Second rod of a linear actuator. It stops the push rod from turning and carries the collars that trip the limit switches.

- Datum: the floor of its seat in a tie plate, a recess 16.4 mm across and 3 mm deep. An M10 bolt comes through and reaches 15 mm into the rod.
- Bush: 16 mm bore, 25 mm long. Its near face is 10 mm from the datum with the actuator retracted and 130 mm extended, with 4 mm of overtravel at each end.
- Side load in the bush: 46 N at peak.
- Three collars of 16 mm bore and 8 mm width are clamped anywhere along it. The last may stand with its far face at 190.5 mm. None may slide off the end.
- At full overtravel a wall is 197.5 mm from the datum.
- Open to paper dust; 300 needed yearly.

With the actuator extended, the bush's middle is about 142 mm from the seat. The bending moment is 46 N x 142 mm = 6.5 N m. A 16 mm steel rod bends by about 0.07 mm there, and the stress is about 20 MPa at the tapped end. Stiffness is ample, and the bush's bore sets the diameter.

I turn it from bright C45 bar, grind it centreless to 15.95 mm and phosphate it. One diameter from end to end lets the collars slide anywhere.

The front is tapped M10, 18 mm deep, for the bolt's 15 mm. The rear has a groove 14.5 mm across for a 1 mm retaining clip, 2.5 mm from the end. With the last collar ending at 190.5 mm, clip and end land bring the rod to 194 mm, which leaves 3.5 mm to the wall.

The model, in CadQuery:

```python
"""Guide rod. z = 0 is its free end, by the clip groove; the tapped end, which stands on the datum in the tie plate, is at z = 194."""

import cadquery as cq

STROKE = 120
DRAWN_OUT = 15
EDGE = 0.5
PITCH = {2: 0.4, 3: 0.5, 4: 0.7, 5: 0.8, 6: 1, 10: 1.5, 16: 2}
TIE_Y = 223
TIE_T = 16
GUIDE_D = 16
GUIDE_RECESS = 3
GUIDE_THREAD = 18
GUIDE_CLIP_AT = 2.5
GUIDE_CLIP_T = 1
GUIDE_GROOVE_D = 14.5
COLLAR_W = 8
FRONT_SWITCH_Y = 136.5
TRIP = 8  # a collar this far past its switch has lifted the roller the 3 mm that trip it, and goes on to lift it 4.6
FULL_STROKE_Y = [FRONT_SWITCH_Y + TRIP + DRAWN_OUT - STROKE - COLLAR_W * k for k in range(3)]  # middles, set for the whole stroke
GUIDE_Y = FULL_STROKE_Y[2] - COLLAR_W / 2 - GUIDE_CLIP_T - GUIDE_CLIP_AT
GUIDE_L = TIE_Y - TIE_T + GUIDE_RECESS - GUIDE_Y


def drill_depth(d, thread):
    return thread + 2.5 * PITCH[d]


def tapped(d, thread):
    """A blind tapped hole, down from z = 0, with its drilled run-on and point."""
    core, depth = d - PITCH[d], drill_depth(d, thread)
    return (
        cq.Workplane("XZ")
        .polyline([(0, 0), (d / 2, 0), (d / 2, -thread), (core / 2, -thread), (core / 2, -depth), (0, -depth - 0.3 * core)])
        .close()
        .revolve(360, (0, 0), (0, 1))
    )


groove = (
    cq.Workplane("XY", origin=(0, 0, GUIDE_CLIP_AT - 0.1))
    .circle(GUIDE_D / 2)
    .circle(GUIDE_GROOVE_D / 2)
    .extrude(GUIDE_CLIP_T + 0.1)
)

rod = (
    cq.Workplane("XY")
    .circle((GUIDE_D - 0.05) / 2)
    .extrude(GUIDE_L)
    .faces("<Z").edges().chamfer(0.3)
    .faces(">Z").edges().chamfer(EDGE)
    .cut(groove)
    .cut(tapped(10, GUIDE_THREAD).translate((0, 0, GUIDE_L)))
)

result = rod
```
